This gear turns the tool flange of a robot wrist. Distances run forward along the flange's axis from the wrist centre.

The driving pinion crosses that axis at right angles in the wrist centre. It has 22 teeth, module 1.5, 20°, with teeth from 34 to 41 mm out. We want a reduction of about 2.2 and a peak of 30 Nm at the flange.

The gear bears, through a 0.5 mm shim, on the inner ring of a 70 × 86 × 8 mm bearing whose rear face is at 50 mm. The flange ends inside that ring at 52.2 mm, with eight M3 threads on a 62 mm circle. A 53 mm tube passes through the middle. The surrounding bore is 80 mm. It runs in grease. We cannot cut bevel gears. 3,000 a year.

With a spur pinion and no bevel machine, I make this a face gear. Its 48 teeth give 2.18. They stand on the end face between radii of 34.5 and 39 mm, round a pitch radius of 36 mm, where the peak force is 30 / 0.036 = 830 N.

The blank is turned from 16MnCr5 and drilled. The gaps are milled to the form the pinion sweeps, then the gear is case-hardened and its seats are ground.

The 78 mm body leaves 1 mm in its bore, and the 53.4 mm hole clears the tube. A 70 mm collar, 2.5 mm long, centres the gear in the bearing and stops 0.2 mm short of the flange, so the screws clamp the bearing ring and not the flange's end. Eight M3 screws at about 2 kN hold 8 × 2,000 × 0.15 × 0.035 = 84 Nm by friction. Their heads sink below the tooth roots.

The model, in build123d:

```python
"""Flange ring gear. z = 0 is the plane of the tooth roots, 18.375 mm ahead of the wrist centre; z points back toward that centre."""

import math
from collections import namedtuple
from build123d import *

MOUNT_HEIGHT, INCLINE = 480, 10
SHOULDER_AHEAD, SHOULDER_HEIGHT = 75, 450
LOWER_ARM, ELBOW_RISE, FOREARM, FLANGE_REACH = 640, 195, 700, 75
Thread = namedtuple("Thread", "pitch drill clear head key")
METRIC = {3: Thread(0.5, 2.5, 3.4, 5.5, 2.5), 4: Thread(0.7, 3.3, 4.5, 7, 3), 5: Thread(0.8, 4.2, 5.5, 8.5, 4),
          6: Thread(1, 5, 6.6, 10, 5), 8: Thread(1.25, 6.8, 9, 13, 6), 10: Thread(1.5, 8.5, 11, 16, 8),
          12: Thread(1.75, 10.2, 14, 18, 10), 16: Thread(2, 14, 18, 24, 14)}
LEAD_IN = 0.5
NIP = 0.2  # a clamp stands this far off its housing or shaft, so that it bears on the bearing's ring alone
SHIM = 0.5  # under each ring gear; chosen from 0.4 to 0.6 in steps of 0.02, until its mesh has under 0.02 of play
HEAD_FRONT = 57
PROUD = 1
LINER_D = 53
WRIST_BEARING = (70, 86, 8)
Gear = namedtuple("Gear", "module teeth shift topped", defaults=(0, 0))  # topped: modules turned off the tips
CROSS_PINION = Gear(1.5, 22)
FaceGear = namedtuple("FaceGear", "teeth pinion offset inner outer")
FLANGE_RING = FaceGear(48, CROSS_PINION, 0, 34.5, 39)
BACKLASH = 0.08
FLANK_PLAY, GAP_FLOOR = 0.005, 1.1  # of a face gear: the play on each flank, and the least width at the foot of a gap
X, Y, Z = Vector(1, 0, 0), Vector(0, 1, 0), Vector(0, 0, 1)
Holes = namedtuple("Holes", "plane points d depth sink", defaults=(None,))  # sink: counterbore diameter and depth
Tapped = namedtuple("Tapped", "plane points d depth fine", defaults=(None,))  # fine: pitch, if not coarse
Reamed = namedtuple("Reamed", "plane points d depth")
Bore = namedtuple("Bore", "plane d depth mouth at", defaults=(0, (0, 0)))  # mouth: depth of its lead-in
Pocket = namedtuple("Pocket", "plane sketch depth")


def facing(origin, way):
    """The plane that looks along way; on upright faces its y points up."""
    return Plane(origin, x_dir=X if abs(way.Z) > 0.99 else Z.cross(way), z_dir=way)


def polar(radius, angle):
    return radius * math.cos(math.radians(angle)), radius * math.sin(math.radians(angle))


def bolt_circle(diameter, count, start=0):
    return [polar(diameter / 2, start + 360 * k / count) for k in range(count)]


def corners(width, height, radius=None, at=(0, 0)):
    spots = [(at[0] + i * width / 2, at[1] + j * height / 2) for i, j in ((1, -1), (1, 1), (-1, 1), (-1, -1))]
    return [(*spot, radius) for spot in spots] if radius else spots


def seen_from(plane, feature, place=Location()):
    """A mating piece's hole pattern in this plane's coordinates."""
    spots = [plane.to_local_coords((place * feature.plane.location * Pos(*point)).position) for point in feature.points]
    return [(spot.X, spot.Y) for spot in spots]


def outline(points, plane=Plane.XY):
    """A polygon; a third number rounds that corner."""
    area = sum(a[0] * b[1] - a[1] * b[0] for a, b in zip(points, [*points[1:], points[0]]))
    with BuildSketch() as sketch:
        Polygon(*[point[:2] for point in points][::1 if area > 0 else -1], align=None)
        for x, y, radius in (point for point in points if len(point) > 2):
            fillet(sketch.vertices().sort_by_distance((x, y, 0))[0], radius)
    return plane * sketch.face()


def chamfered(points):
    """A half section (radius, z); a third number chamfers that corner."""
    out = []
    for before, here, after in zip([points[-1], *points], points, [*points[1:], points[0]]):
        if len(here) == 2:
            out.append(here)
            continue
        for other in (before, after):
            share = here[2] / math.dist(here[:2], other[:2])
            out.append((here[0] + (other[0] - here[0]) * share, here[1] + (other[1] - here[1]) * share))
    return out


def turn(points, plane=Plane.XY, mode=Mode.ADD):
    """Revolves a half section about the plane's normal."""
    revolve(plane * outline(chamfered(points), Plane.XZ), Axis(plane.origin, plane.z_dir), mode=mode)


def pitch_of(tapped):
    return tapped.fine or METRIC[tapped.d].pitch


def tap_drill(tapped):
    """Diameter and full depth of the hole under a thread."""
    return tapped.d - tapped.fine if tapped.fine else METRIC[tapped.d].drill, tapped.depth + 2 * pitch_of(tapped)


def ream_drill(reamed):
    """Diameter and full depth of the hole that is reamed."""
    return reamed.d - 0.2, reamed.depth + 0.7


def hole_section(feature):
    r, depth = feature.d / 2, feature.depth
    if isinstance(feature, (Tapped, Reamed)):
        drill, deep = tap_drill(feature) if isinstance(feature, Tapped) else ream_drill(feature)
        side = [(r, 0), (r, -depth), (drill / 2, -depth), (drill / 2, -deep)]
    elif isinstance(feature, Bore) and feature.mouth is not None:
        side = [(r + LEAD_IN, -feature.mouth), (r, -feature.mouth - LEAD_IN), (r, -depth)]
    elif isinstance(feature, Holes) and feature.sink:
        side = [(feature.sink[0] / 2, 0), (feature.sink[0] / 2, -feature.sink[1]), (r, -feature.sink[1]), (r, -depth)]
    else:
        side = [(r, 0), (r, -depth)]
    return [(0, side[0][1]), *side, (0, side[-1][1])]


def machine(*features):
    """Cuts pockets, bores and hole patterns into the piece that is being built."""
    for feature in features:
        if isinstance(feature, Pocket):
            extrude(feature.plane * feature.sketch, feature.depth, dir=-feature.plane.z_dir, mode=Mode.SUBTRACT)
            continue
        hole = Solid.revolve(outline(hole_section(feature), Plane.XZ), 360, Axis.Z)
        with Locations(feature.plane), Locations(*([feature.at] if isinstance(feature, Bore) else feature.points)):
            add(hole, mode=Mode.SUBTRACT)


def clearance(plane, tapped, depth, place=Location(), sink=None):
    """Clearance holes for the screws of a mating piece's tapped pattern."""
    return Holes(plane, seen_from(plane, tapped, place), METRIC[tapped.d].clear, depth, sink)


def tip_radius(gear):
    return gear.module * (gear.teeth / 2 + 1 + gear.shift - gear.topped)


def half_tooth(gear, radius):
    """Half the angle that a tooth spans at this radius, in radians."""
    pressure, pitch = math.radians(20), gear.module * gear.teeth / 2
    local = math.acos(min(pitch * math.cos(pressure) / radius, 1))
    thick = gear.module * (math.pi / 2 + 2 * gear.shift * math.tan(pressure) - BACKLASH / 2)
    return thick / (2 * pitch) + math.tan(pressure) - pressure - math.tan(local) + local


def pinion_height(ring):
    """From a face gear's root plane to its pinion's axis."""
    return tip_radius(ring.pinion) + 0.25 * ring.pinion.module


def tooth_height(ring):
    return 2 * ring.pinion.module


def swept_span(ring, x, height):
    """The y from and to which one pinion tooth sweeps through a face gear, at x and a height over the root."""
    below, tip, reached = pinion_height(ring) - height, tip_radius(ring.pinion), []
    for k in range(41):
        radius = below + (tip - below) * (k / 40) ** 2
        for swing in (math.acos(min(below / radius, 1)) * side for side in (1, -1)):
            for flank in (1, -1):
                turned = (swing + flank * half_tooth(ring.pinion, radius)) * ring.pinion.teeth / ring.teeth
                reached.append((ring.offset + radius * math.sin(swing) - x * math.sin(turned)) / math.cos(turned))
    return min(reached), max(reached)


def gap_sections(ring):
    """Sections through one tooth gap as the pinion generates it: x, and both flanks as (y, z) from the foot up."""
    first = math.sqrt(ring.inner ** 2 - (abs(ring.offset) + 2.5) ** 2) - 0.2
    last = math.sqrt(ring.outer ** 2 - max(abs(ring.offset) - 3, 0) ** 2) + 0.2
    foot, top, out = 0.35 * ring.pinion.module, tooth_height(ring) + 0.05, []
    for x in (first + (last - first) * k / 24 for k in range(25)):
        near, far = [], []
        for z in (foot + (top - foot) * (k / 9) ** 1.5 for k in range(10)):
            low, high = swept_span(ring, x, z)
            ease = max(FLANK_PLAY, (GAP_FLOOR - (high - low)) / 2)
            near.append((low - ease, z))
            far.append((high + ease, z))
        out.append((x, near, far))
    return out


def tooth_gap(ring):
    sections = []
    for x, *flanks in gap_sections(ring):
        near, far = ([Vector(x, y, z) for y, z in flank] for flank in flanks)
        floor = [near[0], Vector(x, near[0].Y, 0), Vector(x, far[0].Y, 0), far[0]]
        rising, falling = (Edge.make_spline(flank, parameters=list(range(len(flank)))) for flank in (far, near[::-1]))
        sections.append(Wire([*[Edge.make_line(a, b) for a, b in zip(floor, floor[1:])], rising, Edge.make_line(far[-1], near[-1]), falling]))
    return Solid.make_loft(sections)


def face_teeth(ring):
    """Cuts the tooth gaps of a face gear whose root plane is z = 0."""
    with PolarLocations(0, ring.teeth):
        add(tooth_gap(ring), mode=Mode.SUBTRACT, clean=False)


ROBOT = Pos(0, 0, MOUNT_HEIGHT) * Rot(INCLINE, 0, 0)
SHOULDER = ROBOT * Pos(0, SHOULDER_AHEAD, SHOULDER_HEIGHT)
ELBOW = SHOULDER * Pos(0, 0, LOWER_ARM)
ROLL = ELBOW * Pos(0, 0, ELBOW_RISE)
WRIST = ROLL * Pos(0, FOREARM, 0)
TOOL = WRIST * facing((0, FLANGE_REACH, 0), Y).location
FLANGE_GEAR = WRIST * facing((0, pinion_height(FLANGE_RING), 0), -Y).location


def within(frame, place):
    """A place as seen from a link's frame."""
    return frame.inverse() * place


def keyway(width, reach, start, end):
    extrude(outline(corners(reach, width, at=(reach / 2, 0)), Plane.XY.offset(start)), end - start, mode=Mode.SUBTRACT)


def crown(ring):
    """The part of a face gear's half section that carries the teeth, from outside in."""
    return [(ring.outer, tooth_height(ring)), (ring.inner, tooth_height(ring)), (ring.inner, 0)]


FLANGE_RING_GRIP = 19
FLANGE_RING_BACK = pinion_height(FLANGE_RING) - HEAD_FRONT - PROUD + WRIST_BEARING[2] + SHIM
FLANGE_RING_SECTION = [(LINER_D / 2 + 0.2, FLANGE_RING_BACK - 2.5), (WRIST_BEARING[0] / 2, FLANGE_RING_BACK - 2.5, LEAD_IN), (WRIST_BEARING[0] / 2, FLANGE_RING_BACK),
                       (FLANGE_RING.outer, FLANGE_RING_BACK, LEAD_IN), *crown(FLANGE_RING), (LINER_D / 2 + 0.2, 0, LEAD_IN)]
FLANGE_TAIL = pinion_height(FLANGE_RING) - FLANGE_RING_BACK + 2.5 + NIP - FLANGE_REACH
FLANGE_RING_TAPS = Tapped(facing((0, 0, FLANGE_TAIL), -Z), bolt_circle(62, 8), 3, 7)
FLANGE_RING_HOLES = clearance(Plane.XY, FLANGE_RING_TAPS, 2.5 - FLANGE_RING_BACK, within(FLANGE_GEAR, TOOL), (6, 2.5 + NIP - FLANGE_RING_BACK - FLANGE_RING_GRIP))
ring = FLANGE_RING
half_section = FLANGE_RING_SECTION
holes = FLANGE_RING_HOLES
key = None

with BuildPart() as gear:
    turn(half_section)
    machine(holes)
    if key:
        keyway(*key)
    face_teeth(ring)

result = gear.part
```
